This part links the left face of a gearbox to the fixed side plate on which the gearbox tilts by hand.

- Datum: gearbox's left face, spindle axis y = 0, mid-plane z = 0; y runs to the motor, z along the spindle.
- Gearbox: face 120 mm long (y ±60), z ±42.5. Lugs 8 mm thick with 9 mm slots for M8 at y ±40, z ±35, reached only from the gearbox side. Two 4 mm dowels stand out 6 mm at y ±54, z −35.
- Tilt pin: steel, at y −30, z −10; shank 14.04 mm, inner flange 18 x 2 mm.
- Guide screw: M6, 61 mm from the pin, at y 24.35, z −37.7; it runs in the side plate's arc slot.
- Room: side plate 11 mm from the gearbox; base 55 mm below the pin.
- Load: about 130 N of weight on the pin, and up to 700 N more from the chuck's key; 390 N on the guide at a stop.
- 300 a year.

Everything here is a hole pattern in an 11 mm gap, so a flat plate does it: 6061, 10 mm thick, milled in two set-ups and black anodised. It leaves 1 mm of play to the side plate.

The four lug holes are tapped M8, because the screws can only come from the gearbox side. The pin's 14 mm bore has a recess 19 mm wide and 2.5 deep on the gearbox face. The flange sinks below that face and is trapped when the plate is screwed on, so the pin can't work out either way.

One dowel seat is a round hole and the other a 6 mm slot, both 7 deep. They fix the pin's place without fighting over the dowels' spacing.

The plate is 120 mm long and reaches down to z −52.5, 10 mm below the gearbox. Ending it level with the gearbox would leave 1.8 mm of metal under the M6 thread; now there are 11.8. Its lower front corner swings at 52 mm radius and clears the base by 3 mm.

The model, in build123d:

```python
"""Left cheek."""

import math
from build123d import *

LEAD_IN = 0.5  # room all round the pin's flange in its recess
EDGE = 0.5  # chamfer on the four corners of the outline
PLATE_T = 10  # side plates and cheeks
DOWEL_D = 4
DOWEL_SLOT = 6
DOWEL_PLAY = 0.02
ARC_R = 61
ARC_START = -27
PIN_D = 14
PIN_FLANGE_D = 18
PIN_SINK = 2.5
BOX_HALF = 60
BOX_TOP = 42.5
PIVOT_AT = (-30, -10)  # y, z of the tilt axis
CHEEK_BOTTOM = -52.5
CHEEK_DOWELS = ((-54, -35), (54, -35))
CHEEK_DOWEL_HOLE = 7
LUG_IN = 20
LUG_Z = 35
LUG_HOLES = [(sy * (BOX_HALF - LUG_IN), sz * LUG_Z) for sy in (-1, 1) for sz in (-1, 1)]


def polar(radius, degrees):
    return radius * math.cos(math.radians(degrees)), radius * math.sin(math.radians(degrees))


def dowel_seats(plane, hole, slot):
    """A hole and a slot for a pair of dowels."""
    with BuildSketch(plane) as sketch:
        with Locations(hole):
            Circle((DOWEL_D + DOWEL_PLAY) / 2)
        with Locations(slot):
            SlotOverall(DOWEL_SLOT, DOWEL_D + DOWEL_PLAY)
    return sketch.sketch


LOCK_AT = tuple(p + q for p, q in zip(PIVOT_AT, polar(ARC_R, ARC_START)))


def cheek_outline():
    """x and y are the gearbox's y and z."""
    with BuildSketch() as sketch:
        with Locations((0, BOX_TOP)):
            Rectangle(2 * BOX_HALF, BOX_TOP - CHEEK_BOTTOM, align=(Align.CENTER, Align.MAX))
        chamfer(sketch.vertices(), EDGE)
    return sketch.sketch


def cheek(side, seats, guides):
    """The face on the gearbox lies at z = 0, the plate on that side of it."""
    with BuildPart() as plate:
        extrude(cheek_outline(), side * PLATE_T)
        with Locations(*LUG_HOLES):
            Hole(8 / 2)  # M8
        for at in guides:
            with Locations(at):
                Hole(6 / 2)  # M6
        with Locations(*[Location((*at, 0), (90 + 90 * side, 0, 0)) for at in seats]):
            CounterBoreHole(PIN_D / 2, PIN_FLANGE_D / 2 + LEAD_IN, PIN_SINK)
        extrude(dowel_seats(Plane.XY, *CHEEK_DOWELS), side * CHEEK_DOWEL_HOLE, mode=Mode.SUBTRACT)
    return plate.part


LEFT_HAND = (-1, [PIVOT_AT], [LOCK_AT])

result = cheek(*LEFT_HAND)
```
